Resist flows through this block into and out of a pump chamber of 10 ml a stroke, at up to 0.3 MPa, and may touch no metal or rubber; 800 a year. From the chamber's axis (y up) and clamp plane, a 0.2 mm film that flexes over 67 mm, by 3.2 mm each way, lies on the front, under an air housing with an O-ring groove from 69.6 to 73.4 mm diameter, whose seal takes 0.55 kN, and a plate 12 mm behind presses with 2.8 kN; 8 mm sleeves pass at x ±30, y -38.5 and 36.5, and 3 mm dowels at (-31, -25) and (31, 25). Two valve diaphragms with 20 mm rims enter the back at y -31.5 (inlet) and 30 (outlet), their flat tips closing 2.6 mm in; flared 4 x 3 mm tubes with M8 x 1.25 nuts arrive 6 mm behind the plane, at the -x side at y -31.5 and on top at x 0, and bubbles must escape.

PTFE resists the solvent but creeps and seals only under steady pressure. A land of 73.6 mm diameter, raised 0.3 mm round the 67 mm chamber, therefore takes the whole clamping force. The O-ring brings 550 N of it; the other 2,250 N pass by the ring between chamber and groove, only 1.3 mm wide: 2,250/279 mm² = 8.1 MPa. At 0.3 MPa the resist pushes back with π x 33.5² x 0.3 = 1,058 N, and (2,250 - 1,058)/279 = 4.3 MPa remain.

The block is milled from annealed plate on both faces. Its dish, 3.2 mm deep, bears the film at the end of the stroke. Both chamber ports open into a slot only 1 mm wide, so the film never spans a 2.5 mm hole. The slot also leads the last resist and bubbles up to the outlet valve.

Each valve has a flat seat from 4.7 to 5.7 mm diameter in a bowl. Resist enters the bowl at the seat and leaves at its top, so air doesn't collect there.

The two tube noses are turned on the block, which avoids wetted threads. Their 2 mm bore leaves (5 - 2)/2 = 1.5 mm of wall.

The part in CadQuery (millimetres):

```python
"""Liquid block. The dished chamber and its raised land in one face; inlet valve (low) and feed valve (high) in the other. Both open into the flush slot,
so the diaphragm lies over no hole. Resist enters each bowl by the seat and leaves at its crown, so that no air stays in it"""

import cadquery as cq

CORNER_R = 3
TUBE_D = 4
TUBE_WALL = 0.5
NOSE_D = 5
FLARE = 6
FLARE_CONE = 1
BORE = 2.5
OVERRUN = 0.5
THREAD_CHAMFER = 0.8
NUT_THREAD = 8
NUT_BACK = 7.5
TAKE_UP = 0.2
NOSE_REACH = NUT_BACK + TAKE_UP  # from the block's face to the nose's root
BLOCK_END = {"bore": 2, "land": 0.7}  # the liquid block's soft noses have walls of 1.5
HEAD_W, HEAD_H, HEAD_TOP = 76, 90, 44  # the top is counted from the chamber's axis
HEAD_MIDDLE = HEAD_TOP - HEAD_H / 2
BLOCK_T = 12
BACKING_T = 7
HEAD_GAP = 0.5  # between block and housing, so that the bolts' whole load passes through the diaphragm's rim
BOLTS = [(x, HEAD_MIDDLE + y) for x in (-30, 30) for y in (-37.5, 37.5)]
DOWELS = [(-31, -25), (31, 25)]
DOWEL_SLIP = 3.1
CHAMBER_R, CHAMBER_DEPTH, FLOOR_R, LIP_RUN = 33.5, 3.2, 6, 8
FILM, LAND_R = 0.2, 36.8
FLUSH_W, FLUSH_Z = 1, -4.2  # the slot that leads the last of the resist, and bubbles, to the feed valve
SLEEVE_HOLE = 8.2
INLET_VALVE_Y, FEED_VALVE_Y, VALVE_SINK = -31.5, 30, 0.5  # from the chamber's axis, and into the back of the block
CROWN_PORT = 7.5
BLIND_PORT, CHAMBER_PORT = 6.7, 8.7  # depths in the block; the second ends under the chamber's floor, in the flush slot
BODY_FACE = VALVE_SINK + BACKING_T
SPIGOT_D = 20
SEAT_R, SEAT_Z, SEAT_CONE = 2.85, -2.1, 1.1
WEB_R = 9
RIM_T = 1.3
CAVITY_Z = -2.8
CAVITY_FLOOR_R = WEB_R + CAVITY_Z + RIM_T  # the bowl's wall slopes at 45 degrees, and leaves no corner for resist to stand in
UP = (0, 0, 1)
DOWN = (0, 0, -1)
FRONT = (-1, 0, 0)
REAR = (1, 0, 0)
FAR = (0, 1, 0)


def place(at, way, across):
    """The place of a piece whose z points along way, and its x along across."""
    return cq.Location(cq.Plane(origin=at, xDir=across, normal=way))


def turned(*corners):
    """A turned shape, from its (radius, z) corners."""
    return cq.Workplane("XZ").polyline(corners).close().revolve(360, (0, 0), (0, 1))


def valve_cavity(bore_depth, side_depth, side):
    """What a valve takes out of its body: the rim's ledge, the bowl round the seat's flat land, the seat's bore and the side port."""
    bowl = turned((0, -bore_depth), (BORE / 2, -bore_depth), (BORE / 2, SEAT_Z - SEAT_CONE), (BORE / 2 + SEAT_CONE, SEAT_Z),
                  (SEAT_R, SEAT_Z), (SEAT_R, CAVITY_Z), (CAVITY_FLOOR_R, CAVITY_Z), (WEB_R, -RIM_T),
                  (SPIGOT_D / 2, -RIM_T), (SPIGOT_D / 2, BODY_FACE), (0, BODY_FACE))
    port = cq.Workplane("XY").center(side, 0).circle(BORE / 2).extrude(-side_depth)
    return bowl.union(port)


def chamber_half(z):
    """The room that the diaphragm sweeps below the level z: lip and bowl are two tangent arcs, from the clamp line to the flat middle."""
    return (
        cq.Workplane("XZ", origin=(0, 0, z))
        .lineTo(0, -CHAMBER_DEPTH)
        .lineTo(FLOOR_R, -CHAMBER_DEPTH)
        .tangentArcPoint((CHAMBER_R - LIP_RUN, -CHAMBER_DEPTH * LIP_RUN / (CHAMBER_R - FLOOR_R)), relative=False)
        .tangentArcPoint((CHAMBER_R, 0), relative=False)
        .close()
        .revolve(360, (0, 0), (0, 1))
    )


# The thread and the nose that a flared tube goes over; the nut seals the tube on the nose's cone
THREAD_R, NOSE_R = NUT_THREAD / 2, NOSE_D / 2
TIP_R = BLOCK_END["bore"] / 2 + BLOCK_END["land"]
CONE_RUN = FLARE_CONE / (NOSE_R - (TUBE_D - 2 * TUBE_WALL) / 2)
NOSE_LENGTH = NOSE_REACH + FLARE + CONE_RUN * (NOSE_R - TIP_R)

HEAD_VALVES = [place((0, y, VALVE_SINK - BLOCK_T), DOWN, FAR) for y in (INLET_VALVE_Y, FEED_VALVE_Y)]
HEAD_PORTS = [(BLIND_PORT, CHAMBER_PORT, CROWN_PORT), (CHAMBER_PORT, BLIND_PORT, CROWN_PORT)]
FLUSH_ENDS = INLET_VALVE_Y + CROWN_PORT - OVERRUN, FEED_VALVE_Y + OVERRUN
BLOCK_NOSES = [(place((-HEAD_W / 2, INLET_VALVE_Y, -BLOCK_T / 2), FRONT, UP), HEAD_W / 2 + OVERRUN),
               (place((0, HEAD_TOP, -BLOCK_T / 2), FAR, REAR), HEAD_TOP - FEED_VALVE_Y - CROWN_PORT + OVERRUN)]

nose = turned((0, 0), (THREAD_R, 0), (THREAD_R, NOSE_REACH - THREAD_CHAMFER), (THREAD_R - THREAD_CHAMFER, NOSE_REACH),
              (NOSE_R, NOSE_REACH), (NOSE_R, NOSE_REACH + FLARE), (TIP_R, NOSE_LENGTH), (0, NOSE_LENGTH))
flush_slot = (
    cq.Workplane("XY")
    .center(0, sum(FLUSH_ENDS) / 2)
    .slot2D(FLUSH_ENDS[1] - FLUSH_ENDS[0] + FLUSH_W, FLUSH_W, 90)
    .extrude(FLUSH_Z)
)

part = (
    cq.Workplane("XY", origin=(0, HEAD_MIDDLE, -BLOCK_T))
    .rect(HEAD_W, HEAD_H)
    .extrude(BLOCK_T - HEAD_GAP)
    .edges("|Z")
    .fillet(CORNER_R)
    .copyWorkplane(cq.Workplane("XY", origin=(0, 0, -HEAD_GAP)))
    .pushPoints(BOLTS)
    .hole(SLEEVE_HOLE)
    .pushPoints(DOWELS)
    .hole(DOWEL_SLIP)
    .union(cq.Workplane("XY", origin=(0, 0, -HEAD_GAP)).circle(LAND_R).extrude(HEAD_GAP - FILM))
    .cut(chamber_half(-FILM))
    .cut(flush_slot)
)

for at, depth in BLOCK_NOSES:
    # from the tip of the nose to a depth under the face that it stands on
    passage = cq.Workplane("XY", origin=(0, 0, -depth)).circle(BLOCK_END["bore"] / 2).extrude(depth + NOSE_LENGTH)
    part = part.union(nose.val().moved(at)).cut(passage.val().moved(at))

for at, ports in zip(HEAD_VALVES, HEAD_PORTS):
    part = part.cut(valve_cavity(*ports).val().moved(at))

result = part
```
